We need the front cover for the tower that houses a measuring machine's vertical axis. Datum: x = 0 on the tower's middle, y to the rear from the beam's front face, z up from the beam's underside.

Below it, another cover ends at z = 265. Continue its outline: a front bowed to a 225 mm radius with its foremost point at y = −205, and sides 110 mm from the middle at y = −80, closing in by 3° towards the front. Behind, a sheet-metal back laps inside your part as far as y = −98. It has M4 nuts on each side at y = −90, z = 320, 730 and 1,130. A separate lid covers the top behind y = −80.

Inside, an arm on the ram sweeps up and down as far out as x = 103 at y = −136. The drive reaches up to z = 1,157.

It must come off to the front for service. It carries only its own weight, gets a painted finish, and moves gently with the machine. 300 a year.

The cover is about 900 mm tall, curved and lightly loaded. An injection mould of that size wouldn't pay at 300 a year, and sheet metal won't easily give the bow with a rounded, closed top. So it is vacuum-formed from ABS, trimmed, drilled and painted.

The whole rear is open. The shell leaves its tool that way, and it also comes off the tower to the front. The sides already close in by 3°, which serves as draft, and the top slopes by the same angle. The shell is 125 mm deep and 220 mm wide, with 16 mm corners beside the bow and a 10 mm radius round the top, so the sheet isn't drawn over sharp edges.

The wall is 3 mm. Inside, about 1 mm remains beside the ram's arm, so the sides can't be thicker. The top, at z = 1,170, clears the drive. The lower edge stops 0.5 mm above the cover below, as an even seam. Three 4.5 mm holes on each side meet the nuts in the back.

The part in CadQuery (millimetres):

```python
"""Tower shell."""

import math
import cadquery as cq

BOTH = (-1, 1)
SKIN = 3
FORM_DRAFT = 3
COVER_RIM, COVER_HALF, COVER_APEX, BOW_R, COVER_CORNER = -26, 113, -205, 225, 16
COVER_SEAM, TOWER_TOP, TOWER_RIM = 265, 1170, -80
SHELL_SCREW_Y = -90
SHELL_SCREWS_Z = (320, 730, 1130)
CLEAR = {3: 3.4, 4: 4.5, 5: 5.5, 6: 6.6, 8: 9, 10: 11}


def tan(degrees):
    return math.tan(math.radians(degrees))


def mirrored(half):
    """The whole of an outline that is symmetric about x = 0."""
    return half + [(-x, y) for x, y in half[::-1]]


def cover_half(y, inset=0):
    """Half the width of this cover and of the one below it, which narrow toward the front by their draft."""
    return COVER_HALF - tan(FORM_DRAFT) * (COVER_RIM - y) - inset / math.cos(math.radians(FORM_DRAFT))


def tower_body(inset, past=0, back=0):
    """The bowed body of this cover; its top end is drafted and rounded."""
    rear, front = TOWER_RIM + back, COVER_APEX - 10
    low, high = COVER_SEAM + 0.5 - past, TOWER_TOP + 5
    bow = (
        cq.Workplane("XY", origin=(0, COVER_APEX + BOW_R, low))
        .circle(BOW_R - inset)
        .extrude(high - low)
    )
    body = (
        cq.Workplane("XY", origin=(0, 0, low))
        .polyline(mirrored([(cover_half(front, inset), front), (cover_half(rear, inset), rear)]))
        .close()
        .extrude(high - low)
        .intersect(bow)
        .edges("|Z").edges("<Y")
        .fillet(COVER_CORNER - inset)
    )
    end = cq.Plane(origin=(0, TOWER_RIM, TOWER_TOP - inset), xDir=(1, 0, 0), normal=(0, -tan(FORM_DRAFT), 1))
    above = cq.Workplane(end).rect(400, 400).extrude(50)
    return body.cut(above).faces(">Z").edges("not >Y").fillet(10 - inset)


shell = tower_body(0).cut(tower_body(SKIN, 1, 1))
for s in BOTH:
    side = cq.Plane(
        origin=(s * cover_half(SHELL_SCREW_Y), SHELL_SCREW_Y, 0),
        xDir=(0, 0, 1),
        normal=(-s, tan(FORM_DRAFT), 0),
    )
    screws = (
        cq.Workplane(side)
        .pushPoints([(z, 0) for z in SHELL_SCREWS_Z])
        .circle(CLEAR[4] / 2)
        .extrude(SKIN)
    )
    shell = shell.cut(screws)

result = shell
```
